- Fixed half of a drone's folding arm joint, held in the frame.
- Datum: arm axis, x = 0 at the fold pivot, outward positive; y toward the folding side.
- Floor and deck, 45 mm apart: M4 screws in both at x −105, −117, −129, −141, −153. Each has a 5.1 mm locating hole at (−105, 9.5) and a 5.1 × 5.9 mm slot at (−153, −9.5).
- A rail's outer wall, at 45° to the axis, has M3 threads at (−179, 33.6) and (−172, 26.5), at mid-height.
- The arm's 20 mm high tongue turns 130° on a vertical M5 bolt at y 21.5. On the bolt, an 8 mm bush slides in the wall on one side of the tongue, and clamps the tongue against the wall on the other.
- The arm's end face meets this part at x 26, in a vee that leans outward by 4° above and below mid-height.
- A locking sleeve screws on from outside: square thread 48 × 4, between x 12 and 26.
- A spring pawl, 6 mm wide, keeps the sleeve from backing off: it runs outward along the top to the sleeve, from an M4 screw at x −3.
- Three leads, up to 4 mm, pass inside.
- Load: 125 N upward at x 360.
- Outdoors, wet. 4,000 a year, half of them for each side.

The part joins a hollow beam, a hinge, a threaded nose and a slanting ear. At 4,000 a year a die casting in A380 gives all of these at once, and only the nose and the holes are machined.

The beam is an octagon 44 × 45 mm. Its walls are 1.8 mm at the inner end and thicken outward with the core's draft. Beads inside give the M4 screws of floor and deck 4.5 mm of thread; the pawl's screw has 4 mm, in plain wall.

The nose has a 38 mm bore under a 44.8 mm thread core. The thrust gives 125 × 348 = 43.5 N m there, and 43,500 / 4,260 = 10 MPa. The tongue's slot lies at the side, near the neutral axis, and costs little strength.

Cast pips of 4.9 mm drop into the plates' hole and slot, and place the root before any screw is tight. A 3 mm ear, 28 mm high, ties it to the rail. Turned over, the same casting serves the other side.

CAD program (build123d, mm):

```python
"""Rear root."""

import math
from build123d import *

MOTOR_XY = 525  # the rotor axes stand at the corners of a square
ARM_Z = 412
FRONT_SWEEP, REAR_SWEEP = 32, 45  # of the arms, from the cross axis
FRONT_REACH, REAR_REACH = 426, 360  # fold pivot to rotor axis
REAR_FOLD = 130
M3_CLEAR = 3.4
RAIL_W = 19
RAIL_H = 45
BEAD_W = 7
TOP_BEAD = 4.5
RAIL_X = 158
FRAME_X = RAIL_X + RAIL_W / 2
EAR_T, EAR_H, EAR_END, EAR_SCREWS = 3, 28, 115, (120, 130)  # of each rear root, screwed to the rail's outer wall
PIP_D, PIP_H, PIP_Y = 4.9, 1.4, 9.5  # cast on the roots: they locate floor and deck, and back up the screws in shear
ROOT_HALF_W, ROOT_FLAT, ROOT_SIDE_H = 22, 14, 15
ROOT_WALL_SIDE, ROOT_WALL_TOP, ROOT_BORE, ROOT_SPLIT = 1.8, 1.8, 38, -9
REAR_ROOT_L = 160
REAR_ROOT_SCREWS = (-105, -117, -129, -141, -153)
PAWL_SCREW, REAR_HEAD_SCREW = -3, -32
ROOT_COLLAR_D, ROOT_COLLAR_X, ROOT_THREAD_X = 53, (4.2, 7.6), 12
PIVOT_Y, PIVOT_BOSS_D, PIVOT_HOLE = 21.5, 13.5, 5.1
FOLD_BUSH = (8, PIVOT_HOLE, 13)
LOCK_D = 48
LOCK_CORE = 44.8
LOCK_PITCH = 4
LOCK_GROOVE = 2.15
LOCK_START = 9.3  # of the root's groove, so that both thin ends of the thread run out in the tongue's slot
JOINT_X, JOINT_VEE = 26, 4  # the faces meet in a shallow vee, which keys them
TONGUE_H = 20
EYE_R = 6
SLOT_PLAY = 0.15
FOLD_STOP, FOLD_STOP_H = [(0, 21), (0, 27), (-11, 27), (-20, 21)], 25  # the heel lands on it
PAWL_W = 6
PAWL_PLAY = 0.3
UP = (Align.CENTER, Align.CENTER, Align.MIN)
ALONG = Location(Plane.YZ)


def sin(degrees):
    return math.sin(math.radians(degrees))


def cos(degrees):
    return math.cos(math.radians(degrees))


def tan(degrees):
    return math.tan(math.radians(degrees))


def outline(points, plane=Plane.XY):
    """A face bounded by straight lines."""
    face = Face(Wire.make_polygon([plane.from_local_coords(p) for p in points]))
    return face if face.normal_at().dot(plane.z_dir) > 0 else -face


def along_x(points):
    """A solid of revolution about x, from (radius, x) points."""
    return Solid.revolve(outline([(x, r) for r, x in points]), 360, Axis.X)


def both_ways(face, half, taper):
    """A flat face in z = 0, drawn out up and down with draft."""
    upper = Solid.extrude_taper(face, (0, 0, half), taper)
    return upper + upper.mirror(Plane.XY)


def whole(half):
    """A symmetric outline from its right half."""
    return [*half, *[(-x, y) for x, y in reversed(half)]]


HEADINGS = (180 + FRONT_SWEEP, -FRONT_SWEEP, 180 - REAR_SWEEP, REAR_SWEEP)
CORNERS = ((-1, -1), (1, -1), (-1, 1), (1, 1))
REACHES = (FRONT_REACH, FRONT_REACH, REAR_REACH, REAR_REACH)
FOLD_SIDES = (-1, 1, 1, -1)
MOTORS = [Pos(x * MOTOR_XY, y * MOTOR_XY, ARM_Z) * Rot(0, 0, heading) for (x, y), heading in zip(CORNERS, HEADINGS)]
ARMS = [motor * Pos(-reach, 0, 0) for motor, reach in zip(MOTORS, REACHES)]
HINGES = [arm * Rot(90 - 90 * side, 0, 0) for arm, side in zip(ARMS, FOLD_SIDES)]


def pips(stations):
    return [(stations[0], PIP_Y), (stations[-1], -PIP_Y)]


def in_root(k, x, y):
    """A point of the frame's right half, as the root of arm k or of its opposite has it."""
    return tuple((HINGES[k].inverse() * Pos(CORNERS[k][0] * x, y, ARM_Z)).position)[:2]


def root_section(x, side=0.0, top=0.0, bead=0.0):
    """The root's octagon at x, less a side and a top wall and the screw beads. Its sides lean in from the middle, for draft."""
    w, h = ROOT_HALF_W - side, RAIL_H / 2 - top
    half = [(ROOT_FLAT - side / 4, -h), (w - 0.6, side - ROOT_SIDE_H), (w, 0), (w - 0.6, ROOT_SIDE_H - side), (ROOT_FLAT - side / 4, h)]
    if bead:
        half = [(BEAD_W / 2 + side - 2, bead - h), (BEAD_W / 2 + side - 1, -h), *half, (BEAD_W / 2 + side - 1, h), (BEAD_W / 2 + side - 2, h - bead)]
    return outline(whole(half), Plane.YZ.offset(x))


def beyond_joint(way):
    """All that lies on that side of the hinge's vee faces: 1 outward, -1 inward."""
    rise = 40 * tan(JOINT_VEE)
    face = outline([(JOINT_X + rise, -40), (JOINT_X, 0), (JOINT_X + rise, 40), (JOINT_X + 60 * way, 40), (JOINT_X + 60 * way, -40)], Plane.XZ.offset(40))
    return Solid.extrude(face, (0, 80, 0))


def tongue_slot(fold):
    """The slot for the tongue. The eye's heel meets its slanted end when the arm is folded."""
    with BuildPart() as slot:
        with BuildSketch(Plane.YZ.offset(-20)):
            with Locations((PIVOT_Y + 1, 0)):
                Rectangle(22, TONGUE_H + 2 * SLOT_PLAY - 0.25)
        with BuildSketch(Plane.YZ.offset(40)):
            with Locations((PIVOT_Y + 1, 0)):
                Rectangle(24, TONGUE_H + 2 * SLOT_PLAY + 1.15)
        loft()
        normal = Vector(-sin(fold), cos(fold), 0)
        split(bisect_by=Plane(Vector(0, PIVOT_Y, 0) + normal * (EYE_R + 0.1), z_dir=normal), keep=Keep.BOTTOM)
    return slot.part


def lock_groove(inner, outer, start, turns):
    """The square thread's groove between two diameters, along z, turn by turn."""
    section = outline([(d / 2, z * LOCK_GROOVE / 2) for d, z in ((inner, -1), (outer, -1), (outer, 1), (inner, 1))], Plane.XZ)
    turn = Solid.sweep(section, Edge.make_helix(LOCK_PITCH, LOCK_PITCH, LOCK_D / 2), is_frenet=True)
    return [Pos(0, 0, start + k * LOCK_PITCH) * turn for k in range(turns)]


def rear_ear():
    """Carries the root's side wall on, and lies against the side rail's outer wall."""
    inner, outer = ROOT_HALF_W - 0.7, ROOT_HALF_W + 2.2
    tip = [(FRAME_X, FRAME_X - inner / sin(REAR_SWEEP)), (FRAME_X, EAR_END), (FRAME_X + EAR_T, EAR_END), (FRAME_X + EAR_T, FRAME_X + EAR_T - outer / sin(REAR_SWEEP))]
    foot = [(4, outer), (10, inner), (10, inner - 2), (0, inner - 2), (0, inner)]
    return both_ways(outline([*[in_root(2, *p) for p in tip], *[(x - REAR_ROOT_L, y) for x, y in foot]]), EAR_H / 2, 1)


def root_casting(length, fold, screws, tie, stock=0.5):
    collar_from, collar_to = ROOT_COLLAR_X
    with BuildPart() as root:
        extrude(root_section(-length), amount=length + collar_from + 1)
        add(along_x([(0, collar_from - 2), (ROOT_COLLAR_D / 2, collar_from), (ROOT_COLLAR_D / 2, collar_to - 0.3 + stock), (LOCK_D / 2 + stock, collar_to + stock),
                     (LOCK_D / 2 + stock, JOINT_X + 5), (0, JOINT_X + 5)]))
        with BuildSketch():
            with Locations((0, PIVOT_Y)):
                Circle(PIVOT_BOSS_D / 2)
        extrude(amount=RAIL_H / 2, taper=1.5, both=True)
        add(both_ways(outline(FOLD_STOP), FOLD_STOP_H / 2, 1.5))
        add(tie)
        with Locations(*[Plane((*pip, side * RAIL_H / 2), z_dir=(0, 0, side)) for pip in pips(screws) for side in (-1, 1)]):
            Cone(PIP_D / 2, PIP_D / 2 - 0.08, PIP_H, align=UP)
        add(beyond_joint(1), mode=Mode.SUBTRACT)
        loft([root_section(x, ROOT_WALL_SIDE + draft, ROOT_WALL_TOP + draft, TOP_BEAD - ROOT_WALL_TOP)
              for x, draft in ((-length, 0), (ROOT_SPLIT, (length + ROOT_SPLIT) * tan(0.6)))], mode=Mode.SUBTRACT)
        add(along_x([(0, ROOT_SPLIT), (ROOT_BORE / 2 - 0.6, ROOT_SPLIT), (ROOT_BORE / 2, JOINT_X + 5), (0, JOINT_X + 5)]), mode=Mode.SUBTRACT)
        add(tongue_slot(fold), mode=Mode.SUBTRACT)
        for side in (-1, 1):  # the pawl's notch, above and below, as the root serves both sides
            notch = whole([((PAWL_W + PAWL_PLAY) / 2, side * (RAIL_H / 2 + 0.5)), ((PAWL_W + PAWL_PLAY) / 2 + 0.2, side * (ROOT_COLLAR_D / 2 + 1))])
            extrude(outline(notch, Plane.YZ), amount=collar_to + 2 * stock, mode=Mode.SUBTRACT)
        with Locations(*[Plane((0, PIVOT_Y, 0), z_dir=(0, 0, side)) for side in (-1, 1)]):
            Cone(1.5, 2.25, RAIL_H / 2, align=UP, mode=Mode.SUBTRACT)  # cored for the pivot
    return root.part


def root(casting, screws):
    start, outside, relief = ROOT_COLLAR_X[1], ROOT_COLLAR_D, LOCK_CORE / 2 - 0.1
    with BuildPart() as part:
        add(casting)
        add(along_x([(outside, start), (relief, start), (relief, ROOT_THREAD_X), (LOCK_D / 2, ROOT_THREAD_X), (LOCK_D / 2, JOINT_X),
                     (LOCK_D / 2 - 3, JOINT_X + 3), (outside, JOINT_X + 3)]), mode=Mode.SUBTRACT)  # turned: shoulder, relief and lead-in
        for turn in lock_groove(LOCK_CORE, LOCK_D + 1, LOCK_START, 5):
            add(ALONG * turn, mode=Mode.SUBTRACT)
        with Locations(*[(x, 0) for x in screws]):
            Cylinder(2, RAIL_H, mode=Mode.SUBTRACT)  # M4; outside the frame a screw plugs the upper hole, and the lower one drains the root
        with Locations((0, PIVOT_Y)):
            Cylinder(PIVOT_HOLE / 2, RAIL_H, mode=Mode.SUBTRACT)
            Cylinder(FOLD_BUSH[0] / 2 + 0.015, RAIL_H / 2, align=UP, mode=Mode.SUBTRACT)
    return part.part


def rear_casting():
    return root_casting(REAR_ROOT_L, REAR_FOLD, REAR_ROOT_SCREWS, rear_ear())


def across_rail(k, x, y):
    """At that point of a rail's wall, as the root has it: z points inboard."""
    at = Vector(in_root(k, x, y))
    return Plane(at, z_dir=Vector(in_root(k, x - 1, y)) - at)


with BuildPart() as part:
    add(root(rear_casting(), (PAWL_SCREW, REAR_HEAD_SCREW, *REAR_ROOT_SCREWS)))
    with Locations(*[across_rail(2, FRAME_X + EAR_T, y) for y in EAR_SCREWS]):
        Cylinder(M3_CLEAR / 2, EAR_T, align=UP, mode=Mode.SUBTRACT)

result = part.part
```
